At the bottom of a 52 mm bore, 200 mm deep in a spindle shaft, a stack of disc springs needs a seat that its edges won't wear. The discs are 50 mm outside and 25.4 mm inside, and the first one stands on its outer rim with up to 21 kN; the floor under the seat has a 26 mm central hole and a 0.4 mm bevel in its corner. A 24.8 mm rod slides through by 5 mm, everything is greased, up to 10 mm of length is free, and 150 seats are needed a year.

A hard, flat face is easier to grind on a loose part than 200 mm down a bore, so the seat is a separate ring. It is turned from 100Cr6 bar, hardened, and ground on both faces. The disc's narrow rim then rolls on bearing steel as the stack flexes.

The outside is 51.8 mm, which drops down the bore and still supports the whole rim. The bore is 25.5 mm, 0.7 mm over the rod, so the rod never rubs here. Chamfers of 0.5 mm on all edges clear the bevel in the floor's corner, and the washer lies flat.

Thickness is 8 mm. The back face bears on the floor between about 26.5 and 50.8 mm, some 1,470 mm², so 21 kN presses on the shaft with only 14 MPa.

The model, in CadQuery:

```python
"""Thrust washer."""

import cadquery as cq

EDGE = 0.5
SPRING_BORE = 52
WASHER_D, WASHER_BORE, WASHER_H = SPRING_BORE - 0.2, 25.5, 8

result = (
    cq.Workplane("XY")
    .circle(WASHER_D / 2)
    .circle(WASHER_BORE / 2)
    .extrude(WASHER_H)
    .faces("|Z")
    .edges()
    .chamfer(EDGE)
)
```
